A small camera drone stands on four legs, one under each rotor pod.

- The pod's flat underside must stand 30.5 mm above the floor.
- A hollow spigot projects 2.8 mm down from that face. Its section is two overlapping circles: 7.0 mm across at x = 1.5 mm and 4.4 mm across at x = -2.2 mm, measured from the rotor axis.
- A screw 10.4 mm from the rotor axis is driven from below, so keep within 8 mm of the axis.
- A hard landing gives 3 N upward at the foot.
- The leg sits at the end of a long arm, so every tenth of a gram counts.
- It meets grass, floors and the odd table edge.
- 200,000 a year.

Low mass at the end of an arm calls for a hollow leg, and this volume calls for a mould. I choose ABS, which is tough enough for floors and can be cemented to the pod.

The leg follows the spigot's two circles, so it can't turn. Sockets 7.1 and 4.5 mm across and 3 mm deep leave 0.1 mm for cement, with a small chamfer at the mouth. The walls are about 1 mm all the way down, and the foot is closed by a 1.2 mm floor.

Outside, the lobes taper from 9.2 and 6.6 mm at the top to 7 and 4.6 mm at the foot. That taper also lets the leg off its long core. At its widest it reaches 6.1 mm from the rotor axis, so the screwdriver passes. The foot's edges are rounded, 0.7 mm on the large lobe and 0.4 mm on the small one.

The model, in build123d:

```python
"""Leg."""

import math
from build123d import *

DRAFT = 0.6
POD_BOTTOM = 30.5
LEG_LOBES = ((1.5, 9.2, 7), (-2.2, 6.6, 4.6))  # x, diameter at the top, at the foot
SPIGOT, LEG_BORE = 3, 2.1  # depth; the socket is this much under a lobe's diameter
ON_FLOOR = (Align.CENTER, Align.CENTER, Align.MIN)


def tan(degrees):
    return math.tan(math.radians(degrees))


def prism(sketch, z0, z1, draft=0.0, mode=Mode.ADD, at=Location()):
    """The sketch at z0, drawn in by the draft on its way to z1."""
    for face in (at * Pos(0, 0, z0) * sketch).faces():
        way = (at * Pos(0, 0, z1)).position - (at * Pos(0, 0, z0)).position
        extrude(face if face.normal_at().dot(way) > 0 else -face, abs(z1 - z0), taper=draft, mode=mode)


def post(points, d, z0, z1, draft=DRAFT, mode=Mode.ADD):
    """Round bosses or cored holes, d across at z0 and narrower at z1."""
    tip, high = d / 2 - abs(z1 - z0) * tan(draft), abs(z1 - z0)
    with Locations(*[(x, y, min(z0, z1)) for x, y in points]):
        if draft:
            Cone(*((d / 2, tip) if z1 > z0 else (tip, d / 2)), high, align=ON_FLOOR, mode=mode)
        else:
            Cylinder(d / 2, high, align=ON_FLOOR, mode=mode)


def knob(at, d, z0, z1, draft, edge):
    """A round boss whose far edge is rounded."""
    with BuildPart() as boss:
        post([at], d, z0, z1, draft)
        fillet(boss.edges().group_by(Axis.Z)[-1 if z1 > z0 else 0], edge)
    add(boss.part)


def lead_in(points, d, z, way, size=0.3):
    """The chamfer at the mouth of a bore that runs from z the given way."""
    post(points, d + 2 * size, z, z + way * size * 1.5, 45, Mode.SUBTRACT)


def leg_section(under):
    with BuildSketch() as sketch:
        for x, d, _ in LEG_LOBES:
            with Locations((x, 0)):
                Circle((d - under) / 2)
    return sketch.sketch


with BuildPart() as part:
    tapers = [math.degrees(math.atan((top - foot) / 2 / POD_BOTTOM)) for _, top, foot in LEG_LOBES]
    for (x, top, _), taper, edge in zip(LEG_LOBES, tapers, (0.7, 0.4)):
        knob((x, 0), top, POD_BOTTOM, 0, taper, edge)
    prism(leg_section(LEG_BORE), POD_BOTTOM, POD_BOTTOM - SPIGOT, mode=Mode.SUBTRACT)
    for (x, top, _), taper in zip(LEG_LOBES, tapers):
        post([(x, 0)], top - LEG_BORE - 0.1, POD_BOTTOM - SPIGOT, 1.2, taper, Mode.SUBTRACT)
        lead_in([(x, 0)], top - LEG_BORE, POD_BOTTOM, -1)

result = part.part
```
